This stub axle carries one of the nylon wheels that a platform's sliding deck runs on. It stands square on a 10 mm steel plate with a 25 mm hole. All distances are from the plate's face. The wheel is 26 mm wide with a 20.2 mm bore, starts at 74 mm and needs 0.5 mm of end play. Beyond it a nylon glide, whose head is 7.5 mm thick, must end at 114 mm and guide the deck sideways; its ribbed stem, 8 mm thick and 10 mm long, is pushed in. The wheel may carry 3 kN and is replaced when worn. Each machine has four of these axles, so 12,000 a year.

The wheel sits far out from its plate, so the root decides the size. With 3 kN at 87.25 mm the moment is 262 N m. A 30 mm shank takes that with 99 MPa, and the 20 mm journal sees only 51 MPa at its shoulder.

It is turned from S355 bar, which welds well. A 24.8 mm spigot, 6 mm long, centres it in the plate's hole, and a fillet weld runs round the shank.

The shank ends at 74 mm and its shoulder locates the wheel. The journal is 19.95 mm. A circlip groove at 100.5 mm leaves the 0.5 mm of play and lets a worn wheel be changed with pliers.

The tip ends at 106.5 mm, so that the glide's head finishes at 114. Its hole is 8 mm wide and 12 mm deep, 2 mm more than the stem needs.

The model, in FreeCAD:

```python
"""Roller axle."""

import FreeCAD as App
import Part
from FreeCAD import Vector

RUN = 0.05
FLOAT = 0.5
ROLLER_W = 26
ROLLER_PIN = 20
ROLLER_STANDOFF = 74
GLIDE_STEM = (8, 10)
ROLLER_AXLE = (25, 6, 30, ROLLER_STANDOFF, ROLLER_PIN, ROLLER_W + FLOAT)
PIN_TIP, PIN_CHAMFER, SPIGOT_PLAY = 6, 1.5, 0.2
CIRCLIP = {20: (19, 1.3, 1.2, 2.6, 4, 2, 3.6, 1.3), 30: (28.6, 1.6, 1.5, 3.5, 5, 2, 4.2, 3.2), 60: (57, 2.15, 2, 5.8, 7.4, 2.5, 6.3, 13)}


def groove(d, z):
    """The groove of a circlip whose near face lies at z."""
    floor, width = CIRCLIP[d][:2]
    base = Vector(0, 0, z)
    return Part.makeCylinder(d, width, base).cut(Part.makeCylinder(floor / 2, width, base))


def make_collared_pin(spigot, spigot_l, collar, collar_l, d, length):
    foot = Part.makeCylinder((spigot - SPIGOT_PLAY) / 2, spigot_l, Vector(0, 0, -spigot_l))
    body = Part.makeCylinder(collar / 2, collar_l)
    pin = Part.makeCylinder((d - RUN) / 2, length + PIN_TIP, Vector(0, 0, collar_l))
    top = collar_l + length + PIN_TIP
    rim = [e for e in pin.Edges if abs(e.CenterOfMass.z - top) < 1e-4]
    pin = pin.makeChamfer(PIN_CHAMFER, rim)
    return body.multiFuse([foot, pin]).cut(groove(d, collar_l + length))


axle = make_collared_pin(*ROLLER_AXLE)
hole_depth = GLIDE_STEM[1] + 2
end = ROLLER_STANDOFF + ROLLER_W + FLOAT + PIN_TIP
axle = axle.cut(Part.makeCylinder(GLIDE_STEM[0] / 2, hole_depth, Vector(0, 0, end - hole_depth)))

result = axle
Part.show(result)
```
